This is the fixed body of a hanging delta robot. It holds three arm drives 120° apart and covers their motors. Datum: centre of the shoulder plane, z up; x along one arm, repeated each 120°.

- Hangs by three M16 bolts on radius 410, at 60°, 180° and 300°, on seats at z 275. The welded pads may be 4 mm out of place.
- Each gear case passes up through the floor, with its cover 202 × 102 round (200, 93). Its lugs bear at z 136, with M10 screws at x 75 and 325, y 80 and 112, and 8 mm dowels at y 96.
- Gear cases reach z 307.
- A central gearbox hangs at z 136 by four M6 screws on radius 73; its 60 mm square servo stands 76.8 off centre, at −30°.
- Raised arms, 60 thick, turn about x 200, z 0 and swing to 56° above horizontal, with their rubber end buffer pressed home. Two hoses along one arm's side reach y −45.
- Three service openings, 90 × 150. Dust-tight lid.
- Screwed to the floor: a sheet on sponge round each gear case, by seven M4, to keep dust out; six M4 posts for cables; a hatch's safety rope, by one M4; two M5 earth screws.
- A stopped runaway arm twists its case with 1.6 kN m.
- Room: radius 450, below z 360. 150 a year.

One bowl can carry the drives and cover the motors. I cast it in iron: it never moves, so weight is harmless, and iron is stiff and cheap. Sand casting suits 150 a year and a shape with scallops, which a weldment would need many pieces for.

The outermost lug screws lie √(325² + 112²) = 344 mm out, which sets the bowl's radius at 368 with a 10 mm wall. The rim stands at 305, about level with the tops of the gear cases, and takes twelve M6 screws for a domed lid. Walls have 1.5° of draft. Troughs in the wall let the raised arms in.

A blow of 1.6 kN m over lugs 250 apart is 6.4 kN a side, so the M10 threads sit in bosses 20 deep. One dowel of each case has a round hole, the other a slot pointing at it, so both always go in.

The ears are 30 thick with bores of 24, which take up the pads' 4 mm. Only seats, dowel slots, ears and rim are milled.

The part in build123d (millimetres):

```python
"""Base."""

import functools
import math
from collections import namedtuple
from build123d import *

G18, G14 = 9.73, 13.16  # ISO 228 G1/8 and G1/4
PITCH = {3: 0.5, 4: 0.7, 5: 0.8, 6: 1, 8: 1.25, 10: 1.5, 12: 1.75, 16: 2, 20: 2.5, 30: 3.5, G18: 0.907, G14: 1.337}
UP = (0, 0, 1)
DOWN = (0, 0, -1)
STANDING = (Align.CENTER, Align.CENTER, Align.MIN)
BOTH = (-1, 1)
Drilling = namedtuple("Drilling", "at way d depth tap pitch tap_depth ream", defaults=(0, 0, 0, 0))
DowelSlot = namedtuple("DowelSlot", "mouth width depth")
DOWEL_FLOAT = 0.3  # each way: the second dowel of a pair stands in a slot that points at the first


def sin(angle):
    return math.sin(math.radians(angle))


def cos(angle):
    return math.cos(math.radians(angle))


def tan(angle):
    return math.tan(math.radians(angle))


def polar(radius, angle):
    return radius * cos(angle), radius * sin(angle)


def circle_of(radius, count, first=0, centre=(0, 0)):
    return [(centre[0] + radius * cos(first + 360 * k / count), centre[1] + radius * sin(first + 360 * k / count)) for k in range(count)]


def corners(x, y):
    return [(i * x, j * y) for i in BOTH for j in BOTH]


def tapped(at, way, size, depth, through=False, pitch=None):
    pitch = pitch or PITCH[size]
    depth += 2 * pitch * through
    return Drilling(at, way, round(size - pitch, 1), depth + 2 * pitch, size, pitch, depth)


def reamed(at, way, size, depth):
    return Drilling(at, way, round(size - 0.2, 1), depth, ream=size)


def dowel_slot(hole, at, depth):
    """The slot at (x, y) that goes with a reamed hole."""
    centre = Vector(*at, hole.at[2])
    return DowelSlot(Plane(centre, x_dir=centre - Vector(hole.at), z_dir=hole.way), hole.ream, depth)


ARM_RANGE = (-40, 107)  # of each arm at work, in degrees below horizontal
SHOULDER_Z, SHOULDER_R = 1825, 200
FRAME_H = 2100
CARRIER_R = 500
MOUNT_R = 410
EAR_BORE = 24
DRAFT = 1.5
BASE_R, BASE_WALL, BASE_EDGE = 368, 10, 6
SEAT_Z, FLOOR_Z, FLOOR_T, BOSS_TOP, RIM_Z = 136, 140, 10, 156, 305
RIM_R, RIM_T, EAR_W, EAR_SEAT_R = 385, 14, 56, 376
MOUNT_Z = FRAME_H - SHOULDER_Z
THIRDS = (0, 120, 240)
CASE_HOLE, CASE_HOLE_Y, APRON_Y = (208, 109), 93.5, 92
APRON_EAR_AT = (113, -38)
APRON_SCREWS = [*[(x, -66) for x in (-98, -60)], (57, -65), *[(x, 66) for x in (-98, 0, 98)], APRON_EAR_AT]
SCALLOP_R, SCALLOP_SIDES, SCALLOP_WALL = 33, (-56, 33), 6  # over the arm and its hoses, with the upper buffer pressed home
SCALLOP_ROOF = [(0, 0), (285, 0), (335, 17.5), (370, 17.5)]  # along the arm, and how far it drops there: it follows the elbow's cone, under the rim
HATCH_HEADING = 67
HATCH_R = 268
HATCH_HOLE = (90, 150)
HATCH = (124, 184)
HATCH_SCREWS = corners(52, 82)
TURN_HEADING = -30  # where the rotation motor stands
LID_SCREWS = circle_of(374, 12, 15)
ARM_OFFSET = 42  # from the front face to the arm's middle
Gear = namedtuple("Gear", "module teeth low high backlash")
CAST_STOCK = 3
LUG_BOLT_X, LUG_BOLT_Z, LUG_DOWEL_Z = 125, (-38, -70), -54
BUFFER_STROKE = 25
BUFFER_LEVER = 90
OVERTRAVEL = 0.5
SCALLOP_ANGLE = OVERTRAVEL - ARM_RANGE[0] + math.degrees(math.atan(BUFFER_STROKE / BUFFER_LEVER))
TURN_PINION, TURN_WHEEL = Gear(0.8, 32, 110, 122, 0.025), Gear(0.8, 160, 113, 121, 0.025)
TURN_CENTRES = TURN_WHEEL.module * (TURN_WHEEL.teeth + TURN_PINION.teeth) / 2
TURN_BOX_R = 80
TURN_NOSE = 82
TURN_BOLTS = [polar(73, a) for a in (60, 150, 210, 300)]
LANYARD_AT = [(-36, -41), (-71, -8)]
BASE_EARTH_AT = (225, 185)
BASE_BOND_AT = (-280, -175)
FLOOR_POSTS = [polar(r, a + third) for r, a in ((135, 65), (175, 75)) for third in THIRDS]  # two high for the power harness, then one high for the signals


def round_bar(d, low, high, at=((0, 0),), mode=Mode.ADD):
    with Locations(*[(x, y, low) for x, y in at]):
        Cylinder(d / 2, high - low, align=STANDING, mode=mode)


def rounded_rectangle(size, radius, plane=Plane.XY):
    with BuildSketch(plane) as outline:
        RectangleRounded(*size, radius)
    return outline.sketch


def drill(holes):
    tools = []
    for hole in holes:
        r, mouth = (hole.ream or hole.d) / 2, (hole.tap or hole.ream or hole.d) / 2
        thread = [(mouth, hole.tap_depth), (r, hole.tap_depth)] if hole.tap else []
        outline = [(0, 0), (mouth, 0), *thread, (r, hole.depth), (0, hole.depth + 0.3 * hole.d)]
        tool = Solid.revolve(Face(Wire.make_polygon([(x, 0, z) for x, z in outline])), 360, Axis.Z)
        tools.append(Plane(hole.at, z_dir=hole.way).location * tool)
    add(tools, mode=Mode.SUBTRACT)


def slots(plane, centres, width, play, rotation=0):
    with BuildSketch(plane) as outline:
        with Locations(*centres):
            SlotCenterToCenter(2 * play, width, rotation=rotation)
    return outline.sketch


def cut_dowel_slots(*dowel_slots):
    for slot in dowel_slots:
        extrude(slots(slot.mouth, [(0, 0)], slot.width, DOWEL_FLOAT), slot.depth, mode=Mode.SUBTRACT)


def turned_by(angle, points):
    return [(x * cos(angle) - y * sin(angle), x * sin(angle) + y * cos(angle)) for x, y in points]


def in_thirds(points, first=0):
    return [point for third in THIRDS for point in turned_by(first + third, points)]


MOUNT_HOLES = circle_of(MOUNT_R, 3, 60)
INNER_LUG_DOWELS, OUTER_LUG_DOWELS = (in_thirds([(SHOULDER_R + i * LUG_BOLT_X, ARM_OFFSET - LUG_DOWEL_Z)]) for i in BOTH)
BASE_DOWEL_HOLES = [reamed((*at, SEAT_Z), UP, 8.02, BOSS_TOP - SEAT_Z + 2) for at in INNER_LUG_DOWELS]
BASE_SLOTS = [dowel_slot(hole, at, 10) for hole, at in zip(BASE_DOWEL_HOLES, OUTER_LUG_DOWELS)]
BASE_HOLES = [*[tapped((*at, SEAT_Z), UP, 10, BOSS_TOP - SEAT_Z, through=True) for at in in_thirds([(SHOULDER_R + i * LUG_BOLT_X, ARM_OFFSET - z) for i in BOTH for z in LUG_BOLT_Z])],
              *BASE_DOWEL_HOLES,
              *[tapped((*at, SEAT_Z), UP, 6, 14, through=True) for at in turned_by(TURN_HEADING, TURN_BOLTS)],
              *[tapped((*at, SEAT_Z), UP, 5, 14, through=True) for at in in_thirds([(HATCH_R + x, y) for x, y in HATCH_SCREWS], HATCH_HEADING)],
              *[tapped((*at, FLOOR_Z), UP, 4, FLOOR_T, through=True) for at in FLOOR_POSTS + in_thirds([(SHOULDER_R + x, APRON_Y + y) for x, y in APRON_SCREWS])],
              *[tapped((*at, FLOOR_Z), UP, 4, FLOOR_T, through=True) for at in turned_by(HATCH_HEADING + THIRDS[2], [(HATCH_R + x, y) for x, y in LANYARD_AT[1:]])],
              *[tapped((*at, FLOOR_Z), UP, 5, FLOOR_T, through=True) for at in (BASE_EARTH_AT, BASE_BOND_AT)]]
EAR_HOLES = [Drilling((*at, RIM_Z + CAST_STOCK), DOWN, EAR_BORE, RIM_Z - MOUNT_Z + 3 * CAST_STOCK) for at in MOUNT_HOLES]
RIM_HOLES = [tapped((*at, RIM_Z), DOWN, 6, RIM_T, through=True) for at in LID_SCREWS]
LEAN = tan(DRAFT)


def drafted_block(size, radius, place, low, high):
    """Grows from its size at low toward high."""
    grown = LEAN * abs(high - low)
    ends = [rounded_rectangle([side + 2 * g for side in size], radius + g, Plane(place * Pos(0, 0, z))) for g, z in ((0, low), (grown, high))]
    return Solid.make_loft([end.wire() for end in ends], ruled=True)


def arm_scallops(grown=0):
    """Room for the three raised arms: troughs that open downward, with draft on their sides."""
    (near, far), top, flare = SCALLOP_SIDES, SCALLOP_R + grown, SCALLOP_R * LEAN / cos(SCALLOP_ANGLE)
    with BuildSketch() as section:
        Polygon((-top, near - grown + flare), (2 * top, near - grown - 2 * flare), (2 * top, far + grown + 2 * flare), (-top, far + grown - flare), align=None)
        fillet(section.vertices().group_by(Axis.X)[0], top)
    trough = Solid.make_loft([Pos(drop, 0, along) * section.wire() for along, drop in SCALLOP_ROOF], ruled=True)
    return [Rot(0, 0, third) * Pos(SHOULDER_R, 0, 0) * Rot(0, 90 - SCALLOP_ANGLE, 0) * trough for third in THIRDS]


@functools.cache
def base_casting():
    """The bowl as cast, with stock on its seats, its ears and its rim."""
    low, top, inside = SEAT_Z - CAST_STOCK, RIM_Z + CAST_STOCK, FLOOR_Z + FLOOR_T
    radius = lambda r, z: (r - LEAN * (RIM_Z - z), z)
    with BuildPart() as bowl:
        with BuildSketch(Plane.XZ) as section:
            Polygon((0, FLOOR_Z), radius(BASE_R, FLOOR_Z), radius(BASE_R, RIM_Z - RIM_T), radius(RIM_R, RIM_Z - RIM_T), radius(RIM_R, top),
                    radius(BASE_R - BASE_WALL, top), radius(BASE_R - BASE_WALL, inside), (0, inside), align=None)
            fillet(section.vertices().sort_by_distance(radius(BASE_R, FLOOR_Z))[0], BASE_EDGE)
            fillet([section.vertices().sort_by_distance(at)[0] for at in (radius(BASE_R - BASE_WALL, inside), radius(BASE_R, RIM_Z - RIM_T))], 3)
        revolve(axis=Axis.Z)
        within = Solid.make_cone(radius(BASE_R - 4, inside - 4)[0], radius(BASE_R - 4, RIM_Z)[0], RIM_Z - inside + 4, Plane.XY.offset(inside - 4))
        add([bulge & within for bulge in arm_scallops(SCALLOP_WALL)])
        add(arm_scallops(), mode=Mode.SUBTRACT)
        for third in THIRDS:
            turn = Rot(0, 0, third)
            for i in BOTH:
                seat = turn * Pos(SHOULDER_R + i * LUG_BOLT_X, ARM_OFFSET - LUG_DOWEL_Z)
                add([drafted_block((24, 52), 11, seat, low, FLOOR_Z + 2), drafted_block((24, 52), 11, seat, BOSS_TOP, inside - 2)])
            hatch = turn * Rot(0, 0, HATCH_HEADING) * Pos(HATCH_R, 0)
            add(drafted_block(HATCH, 10, hatch, low, FLOOR_Z + 2))
            add(drafted_block((72, EAR_W), 12, turn * Rot(0, 0, 60) * Pos(BASE_R + 29, 0), MOUNT_Z - CAST_STOCK, top))
            add(drafted_block(HATCH_HOLE, 10, hatch, inside + 1, low - 1), mode=Mode.SUBTRACT)
            add(drafted_block(CASE_HOLE, 8, turn * Pos(SHOULDER_R, CASE_HOLE_Y), inside + 1, low - 1), mode=Mode.SUBTRACT)
        with Locations((0, 0, low)):
            Cone(TURN_BOX_R, TURN_BOX_R + 1, FLOOR_Z + 2 - low, align=STANDING)
        nose = Rot(0, 0, TURN_HEADING) * Pos(TURN_CENTRES, 0)
        add(drafted_block((TURN_NOSE, TURN_NOSE), 9, nose, low, FLOOR_Z + 2))
        add(drafted_block((68, 68), 6, nose, inside + 1, low - 1), mode=Mode.SUBTRACT)
    return bowl.part


with BuildPart() as base:
    add(base_casting())
    round_bar(2 * CARRIER_R, SEAT_Z, RIM_Z, mode=Mode.INTERSECT)
    with Locations((0, 0, MOUNT_Z)):
        with PolarLocations(EAR_SEAT_R, 3, 60):
            Box(100, 100, 2 * CAST_STOCK, align=(Align.MIN, Align.CENTER, Align.MAX), mode=Mode.SUBTRACT)
    drill(EAR_HOLES + BASE_HOLES + RIM_HOLES)
    cut_dowel_slots(*BASE_SLOTS)

result = base.part
```
